Soil tools hang from a cart's toolbar on flat shanks, 40 mm deep in the direction of travel and 15 mm thick. This piece is the lower of two guides that keep a shank upright. Taking the bar's middle as datum, the shank's centre line is 43 mm in front, the upper guide 52 mm above, and the bar's underside 40 mm below. Two side cheeks stand 47 mm apart and hold both guides. When a tool is let down out of the upper guide, it must come away forward without being pulled right through this one. A share that catches a stone is pushed back with 2.6 kN, up to 516 mm below the bar's middle. Grit is everywhere. The yearly need is 140; 40 of them serve holders turned about behind a rear bar, where a pin through the shank and the upper guide take the push.

In front of the bar the soil pushes the shank backward, so the lower guide needs a back and two sides but no front. Leaving the front open is also what lets the tool come out. The piece is therefore a flat plate with a slot, laser cut from S355 and welded between the cheeks.

It sits 52 mm below the bar's middle, as far down as the upper guide is up. The push then becomes 2.6 x (516 + 52) / 104 = 14.2 kN on the slot's closed end. Over 15 x 8 mm that is 118 MPa, so 8 mm plate is enough.

The slot is 16 mm wide, which gives the shank 0.5 mm each side so that grit doesn't lock it. It is 50.5 mm deep and so takes the shank's full 40 mm. Its mouth widens to 20 mm to lead the shank in. Behind the slot, 38.5 mm of plate runs under the bar and ties the two cheeks together.

CAD program (build123d, mm):

```python
"""Holder fork. y runs from the bar's middle, with the shank at -y; z = 0 is the plate's mid-thickness, 52 below the bar's middle."""

import math
from build123d import *

def sin(degrees):
    return math.sin(math.radians(degrees))


def tan(degrees):
    return math.tan(math.radians(degrees))


HOLDER_IN = 23.5
HOLDER_GUIDE_T = 8
HOLDER_REACH = 75
SHANK_W = 40
SHANK_T = 15
SHANK_Y = -43


def route(points, radii=0, close=False):
    """A line through the points, with its corners rounded."""
    points = [Vector(p) for p in points]
    count = len(points)
    corners = range(count) if close else range(1, count - 1)
    radii = radii if isinstance(radii, list) else [radii] * len(corners)
    turns = [] if close else [[points[0]]]
    for k, radius in zip(corners, radii):
        corner = points[k]
        back, on = (points[k - 1] - corner).normalized(), (points[(k + 1) % count] - corner).normalized()
        half = back.get_angle(on) / 2
        middle = corner + (back + on).normalized() * (radius / sin(half) - radius)
        turns.append([corner + back * (radius / tan(half)), middle, corner + on * (radius / tan(half))] if radius else [corner])
    turns.append(turns[0][:1] if close else [points[-1]])
    edges = []
    for turn, following in zip(turns, turns[1:]):
        if len(turn) == 3:
            edges.append(Edge.make_three_point_arc(*turn))
        edges.append(Edge.make_line(turn[-1], following[0]))
    return Wire(edges)


def outline(*corners):
    """A face with these corners, each (u, v) or (u, v, radius)."""
    face = Face(route([c[:2] for c in corners], [c[2] if len(c) > 2 else 0 for c in corners], close=True))
    return face if face.normal_at().Z > 0 else -face


slot, back = SHANK_T / 2 + 0.5, SHANK_Y + SHANK_W / 2 + 0.5
with BuildPart() as fork:  # the soil presses the shank into it; a tool that is let down out of the upper guide leaves by its open side
    with BuildSketch():
        half = [(HOLDER_IN, 16), (HOLDER_IN, 2 - HOLDER_REACH), (slot + 2, 2 - HOLDER_REACH), (slot, 6 - HOLDER_REACH), (slot, back)]
        add(outline(*half, *[(-x, y) for x, y in half[::-1]]))
    extrude(amount=HOLDER_GUIDE_T / 2, both=True)

result = fork.part
```
